Six times a year we need the wall of a vertical water passage, from a lift thruster up to the top skin of a flooded underwater hull. The thruster stays on the frame; the skin lifts straight up for service and takes this wall with it. Taking the top of the thruster's nozzle as datum, the nozzle is 94 mm across and the skin's outer face lies roughly 90 mm above, sloping and curved as its surface data give. The skin is 2.9 mm thick and has a 106.4 mm hole on the thruster's axis. The thruster draws or pushes up to 40 N of thrust through the passage, in sea water. Skin and frame can shift a millimetre or two against each other.

The top edge must follow a doubly curved skin, so I print the wall in PA12 and spray it in the hull's colour. A turned tube would still need that edge and a matching flange shaped.

The tube is 100 mm inside and 106 mm outside, which leaves 0.2 mm all round in the skin's hole. It reaches 3 mm down past the nozzle's top. The gap of at least 3 mm around the nozzle lets skin and frame shift without touching. The overlap covers the slot between the two but doesn't close it: a ring at least 3 mm wide stays open to the flooded hull, and the thruster moves some water through it. A 1.2 mm chamfer inside the lower edge guides the wall over the nozzle when the skin is put back.

At the top the tube ends flush with the skin's outer face. A 3 mm flange follows the skin's underside and reaches 10 mm beyond the tube. It gives the adhesive a wide face, and the hidden joint leaves the outside smooth.

CAD program (CadQuery, mm):

```python
"""Left fore well, drawn in its place in the hull: z points up, the bow to -y, and the centre of the nozzle's top lies at (-170, -170, 174)."""

import math
import cadquery as cq

CROWN_Z = 316
SEAM_Z = 120
DRAFT = 4
WALL = 2.9  # the wall as formed
RIBS = [
    (0, -125, 0, -166, 316, 0, -270, 281, 0, -380, 256, 0, -392, 88),
    (10, -125, 16, -165, 315, 24, -268, 276, 28, -378, 251, 32, -391, 88),
    (20, -125, 34, -162, 314, 52, -262, 254, 58, -366, 196, 66, -386, 88),
    (34, -124, 62, -152, 313, 90, -252, 248, 108, -352, 180, 120, -372, 88),
    (50, -120, 104, -136, 312, 145, -228, 246, 178, -320, 178, 190, -338, 88),
    (64, -112, 138, -114, 310, 195, -195, 246, 240, -282, 198, 252, -298, 88),
    (73, -98, 154, -86, 308, 232, -155, 246, 294, -252, 202, 308, -262, 76),
    (78, -75, 162, -56, 306, 260, -108, 243, 330, -170, 190, 350, -180, 62),
    (78, -50, 166, -28, 304, 275, -62, 236, 364, -100, 176, 388, -106, 58),
    (78, -30, 167, -5, 303, 280, -25, 228, 386, -46, 168, 408, -46, 64),
    (78, -12, 167, 15, 302, 272, 8, 222, 360, 0, 172, 376, 6, 72),
    (78, 5, 166, 35, 301, 254, 40, 210, 320, 42, 172, 334, 50, 80),
    (78, 22, 165, 55, 300, 234, 72, 196, 292, 75, 164, 305, 79, 84),
    (78, 40, 164, 78, 300, 226, 108, 190, 302, 114, 168, 315, 107, 86),
    (78, 58, 163, 100, 300, 230, 156, 224, 340, 166, 214, 354, 155, 88),
    (78, 76, 161, 122, 300, 236, 186, 234, 386, 200, 213, 404, 196, 88),
    (78, 95, 156, 145, 300, 232, 217, 233, 360, 262, 215, 378, 266, 88),
    (77, 115, 146, 166, 301, 215, 245, 230, 324, 320, 215, 340, 332, 88),
    (72, 135, 132, 184, 302, 188, 263, 226, 288, 354, 215, 300, 368, 88),
    (62, 152, 113, 197, 304, 150, 276, 220, 213, 356, 212, 218, 370, 86),
    (48, 163, 88, 204, 308, 112, 290, 226, 136, 364, 178, 154, 376, 78),
    (34, 168, 62, 208, 312, 80, 312, 260, 104, 430, 228, 130, 436, 64),
    (17, 170, 32, 210, 314, 42, 322, 288, 54, 446, 278, 68, 460, 52),
    (0, 170, 0, 210, 315, 0, 324, 292, 0, 446, 286, 0, 460, 48),
]
LINER, FORE_WELL_D = 3, 100
BOND_W = 10
WELL = (170, -170, 149)  # centre of the lift thruster
NOZZLE_L = 50
UP = cq.Vector(0, 0, 1)


def fair(points, t):
    """The point at t, from 0 to len(points) - 1, on the fair curve (a cubic B-spline) of a control polygon."""
    p = [points[0] * 2 - points[1], *points, points[-1] * 2 - points[-2]]
    k = min(max(int(t), 0), len(points) - 2)
    s = t - k
    weights = ((1 - s) ** 3, 3 * s**3 - 6 * s * s + 4, 1 + 3 * s + 3 * s * s - 3 * s**3, s**3)
    return sum((q * (w / 6) for q, w in zip(p[k:k + 4], weights)), cq.Vector())


def flipped(points):
    return [cq.Vector(-p.x, p.y, p.z) for p in points]


def net():
    """Control polygons of the shell's ribs, from its flat to its rim, with a mirrored rib beyond each end."""
    rims = [cq.Vector(*r[11:13]) for r in RIBS]
    rims = [*flipped(rims[1:2]), *rims, *flipped(rims[-2:-1])]
    ribs, lean = [], math.tan(math.radians(DRAFT))
    for r, before, rim, after in zip(RIBS, rims, rims[1:], rims[2:]):
        inward = UP.cross(after - before).normalized()
        crown, knuckle = cq.Vector(*r[:2], CROWN_Z), cq.Vector(*r[2:5])
        slope, shoulder = cq.Vector(*r[5:8]), cq.Vector(*r[8:11])
        rise = shoulder.z - SEAM_Z
        skirt = [rim + inward * (h * lean) + cq.Vector(0, 0, SEAM_Z + h) for h in (rise * 0.65, rise * 0.35, 8, -8)]
        ribs.append([
            crown,
            crown * 0.4 + cq.Vector(*r[2:4], CROWN_Z) * 0.6,
            knuckle,
            knuckle * 0.7 + slope * 0.3,
            slope,
            slope * 0.4 + shoulder * 0.6,
            shoulder,
            *skirt,
        ])
    return [flipped(ribs[1]), *ribs, flipped(ribs[-2])]


def skin(ribs, v):
    """The shell's point and outward normal on the middle one of three close ribs: v counts the rows from the flat."""
    before, rib, after = ribs
    at = fair(rib, v)
    if v == 0:
        return at, UP
    return at, (fair(rib, v + 0.001) - at).cross(fair(after, v) - fair(before, v)).normalized()


NET = net()
ROWS = 4 * (len(NET[0]) - 1)
STATIONS = list(range(3 * len(RIBS) - 2))
CLOSE_RIBS = [
    [[fair(row, u / 3 + step + 1) for row in zip(*NET)] for step in (-0.001, 0, 0.001)]
    for u in STATIONS
]
SKIN = [[skin(ribs, k / 4) for ribs in CLOSE_RIBS] for k in range(ROWS + 1)]


def hull(depth=0.0):
    """The solid within the shell's outer face, or within the face that lies depth under it."""
    wires = []
    for k, row in enumerate(SKIN):
        half = [at - normal * depth for at, normal in row]
        half = [
            cq.Vector(p.x if 0 < u < STATIONS[-1] else 0, p.y, p.z if k < ROWS else NET[0][-1].z)
            for u, p in enumerate(half)
        ]
        ways = [cq.Vector(half[1].x, 0, 0), cq.Vector(-half[-2].x, 0, 0)]
        wires.append(cq.Wire.assembleEdges([
            cq.Edge.makeSpline(half, tangents=ways, parameters=STATIONS, scale=False),
            cq.Edge.makeSpline(flipped(half[::-1]), tangents=ways[::-1], parameters=STATIONS, scale=False),
        ]))
    return cq.Solid.makeLoft(wires)


def rod(d, z0, z1, at):
    return cq.Workplane("XY", origin=(*at, z0)).circle(d / 2).extrude(z1 - z0)


def well_liner():
    """The right-hand well's wall from the thruster's nozzle to the shell's outer face, with a flange that lies under the skin."""
    x, y, z = WELL
    d, gap = FORE_WELL_D, -3
    start, stop = z + NOZZLE_L / 2 + gap, CROWN_Z
    flange = (
        rod(d + 2 * (LINER + BOND_W), start, stop, (x, y))
        .intersect(hull(WALL))
        .cut(hull(WALL + LINER))
    )
    return (
        rod(d + 2 * LINER, start, stop, (x, y))
        .intersect(hull())
        .union(flange)
        .cut(rod(d, 0, CROWN_Z, (x, y)))
        # it slips over the nozzle
        .faces("<Z")
        .edges(cq.selectors.RadiusNthSelector(0))
        .chamfer(1.2)
    )


part = well_liner()

result = part.mirror("YZ")
```
